Hold a small water pump so that its buzz doesn't reach the robot's body. The pump is a cylinder, ⌀15 x 34, 17 g, with a groove 0.5 wide and 0.3 deep round it, 14 from its port end.

Origin: on the pump's axis, which runs along y, ports toward -y; z is up, mm. The groove must end up at y -3.5 to -3.0.

Two plastic posts stand at x -13.5, y ±7.5. Each is ⌀4.6 at its top, z -4.7, and steps out to ⌀6 at z -7.0. Screws with ⌀7 flange heads seat on the post tops. A flat gearbox roof lies at z -9.5, right under the pump.

The robot hangs in any attitude, and tubes tug at the pump's ports. It is dry here, up to about 50 °C. 60,000 a year; the pump is pushed in by hand before the screws are driven.

A soft sleeve with a foot does both jobs, holding and damping, so the whole piece is moulded in TPE. The sleeve is 21 mm long and 14.6 mm in bore, 0.4 under the pump, so it grips all round. A small bead inside snaps into the pump's groove and stops the tubes from pulling it out lengthwise.

The wall is 1.9 mm. Round the pump that comes to 9.4 mm from the axis, which is nearly all that the roof at 9.5 allows.

The foot reaches sideways to the posts and rests on their steps. It is 2.6 mm thick where the posts stand 2.3 above the steps. The screw heads therefore stop on the posts and squeeze the rubber by just 0.3 mm; screwed down hard, it would no longer damp. Two open forks, 4.7 mm wide, fit round the posts under the flange heads.

The shape is drawn along the sleeve, with the parting between the forks.

CAD program (OpenSCAD, mm):

```openscad
// Pump cradle.

$fn = 96;

DISC_Y = 75;
WALL = 2;
SMALL_BOSS = 4.6;
LID_POSTS = [for (x = [20, -13.5], y = [-10, 5]) [x, y]];
POST_TOP = 49.3;
POST_STEP = 47;
PUMP_X = 33.5;
PUMP_Y = 55;
PUMP_Z = 54;
PUMP_D = 15;
PUMP_GROOVE = 14;
CRADLE_Y = DISC_Y + (LID_POSTS[0][1] + LID_POSTS[1][1]) / 2;

r = PUMP_D / 2 - 0.2;
length = LID_POSTS[1][1] - LID_POSTS[0][1] + 6;
foot = LID_POSTS[0][0] - PUMP_X;
sole = POST_STEP - PUMP_Z;
eps = 0.01;

module rounded(size, corner) {
    offset(r = corner)
        square([size[0] - 2 * corner, size[1] - 2 * corner], center = true);
}

module profile() {
    difference() {
        union() {
            circle(r + 1.9);
            translate([foot - SMALL_BOSS, sole])
                square([-foot, POST_TOP - POST_STEP + 0.3]);  // squeezed under screws that seat on the posts
        }
        circle(r);
    }
}

module bead() {
    linear_extrude(0.5)
        difference() {
            circle(r + 1);
            circle(r - 0.3);
        }
}

difference() {
    rotate([90, 0, 0]) {
        linear_extrude(length, center = true)
            profile();
        translate([0, 0, CRADLE_Y - PUMP_Y - PUMP_GROOVE - 0.5])
            bead();  // a bead in the pump's groove
    }
    for (end = [-1, 1])
        translate([foot, end * length / 2, sole - eps])
            linear_extrude(WALL + 1 + eps)
                rounded([SMALL_BOSS + 0.1, 2 * SMALL_BOSS + 1.5], 2.2);
}
```
